A clip that holds a glass flask to the nut on a rotary evaporator's duct, opened and shut with one finger.

- Datum: where the clip's pivot line crosses the nut's axis; z toward the flask.
- Nut: two opposed pivot holes, Ø1.9, that start 16.8 mm from the axis; the ears round them end at 20.5 mm.
- Catches: a ridge on each side, 9.4 to 13 mm along z, whose crest is 22.9 mm from the axis. The shut clip must snap behind both.
- The nut's nose, at z = 14, meets the flask's rim. From there the nut can draw the clip back by 6.5 mm.
- Flask: neck up to 28 mm across, rim 34 to 40 mm across and 1 to 6.5 mm thick.
- The clip draws the flask onto its cone and carries its pull along the axis, 17 N at the steepest dip.
- Warm, wet, with solvent drips.
- 4,000 a year.

The clip must spring over two ridges, hook behind a glass rim and survive solvent drips. One length of spring-hard stainless wire, 1.6 mm thick, does all three.

The wire's ends point inward and form the pivots in the nut's holes, with 0.3 mm of play. They reach in to 17.2 mm from the axis. The legs run 23 mm from the axis, so their inner sides lie at 22.2 mm. Each must spread by 0.7 mm to pass its ridge, and then springs back behind it.

The legs are 22.3 mm long to the wire's middle. That leaves 7.5 mm between the nut's nose and the loop, enough for the thickness of a 6.5 mm rim. Turning the nut takes up the rest.

But the loop must also swing past the rim's edge, and there legs of 22.3 mm fall short. The inside of the loop's front runs √(16² + 22.3²) − 0.8 = 26.6 mm from the pivot line; the edge of a rim 40 mm across and 6.5 mm thick lies at √(20² + 20.5²) = 28.6 mm. With them the clip fouls that rim by 2 mm and can't shut: at 40 mm across it takes rims of up to 3.6 mm only. Longer legs alone would leave thin rims loose, since the nut draws back by just 6.5 mm. So each nut comes with a second clip for the thicker rims, the same but for legs of 24.9 mm; it passes the largest by 0.15 mm and holds rims from 3.6 mm up. Fire polishing rounds a rim's edge, and a radius of just 0.5 mm there lets the first clip take 3.9 mm, so the two overlap. To change clips, each end is sprung out by 20.5 − 17.2 = 3.3 mm, past its ear.

The loop is bent to a 16 mm radius. It clears a 28 mm neck, catches a 34 mm rim, and supports the glass over some 165° instead of at two points.

All corners have a 2.4 mm radius to the wire's middle. That is 1.6 mm inside, once the wire's thickness, which hard wire still takes without cracking.

CAD program (OpenSCAD, mm):

```openscad
// Bail. The origin is the brief's datum, but z points away from the flask: the loop lies at -z.

$fn = 96;

BAIL_D = 1.6;
BAIL_PIN = 17.2;
BAIL_HALF = 23;
BAIL_LEG = 22.3;
BAIL_LEG_THICK = 24.9;  // the second clip's, for thick rims
BAIL_LOOP = 16;
BAIL_BEND = 2.4;

BAIL_WRAP = 90 - asin(BAIL_BEND / (BAIL_LOOP + BAIL_BEND));  // half of the loop
BAIL_KNEE = (BAIL_LOOP + BAIL_BEND) * sin(BAIL_WRAP);

eps = 0.01;
lap = 0.05;  // overlap of the loop with its bends, in degrees

// A straight piece of wire along y, from y0 to y1.
module straight(y0, y1) {
    translate([0, y0, 0])
        rotate([-90, 0, 0])
            cylinder(h = y1 - y0, d = BAIL_D);
}

// A bent piece of wire about z, from the angle start on.
module bend(r, start, angle) {
    rotate([0, 0, start])
        rotate_extrude(angle = angle)
            translate([r, 0])
                circle(d = BAIL_D);
}

// The pin, the leg and the foot of one side, up to the loop.
module side(leg) {
    straight(BAIL_PIN, BAIL_HALF - BAIL_BEND + eps);

    translate([0, BAIL_HALF - BAIL_BEND, -BAIL_BEND])
        rotate([90, 0, 90])
            bend(BAIL_BEND, 0, 90);

    translate([0, BAIL_HALF, -leg + BAIL_BEND - eps])
        cylinder(h = leg - 2 * BAIL_BEND + 2 * eps, d = BAIL_D);

    translate([0, BAIL_HALF - BAIL_BEND, -leg + BAIL_BEND])
        rotate([90, 0, 90])
            bend(BAIL_BEND, -90, 90);

    translate([0, 0, -leg])
        straight(BAIL_KNEE - eps, BAIL_HALF - BAIL_BEND + eps);

    translate([BAIL_BEND, BAIL_KNEE, -leg])
        bend(BAIL_BEND, 180, BAIL_WRAP);
}

module bail(leg = BAIL_LEG) {
    union() {
        side(leg);
        mirror([0, 1, 0]) side(leg);
        translate([0, 0, -leg])
            bend(BAIL_LOOP, -BAIL_WRAP - lap, 2 * (BAIL_WRAP + lap));
    }
}

// The second clip, set 25 mm beside the first.
translate([25, 0, 0])
    bail(BAIL_LEG_THICK);

bail();
```
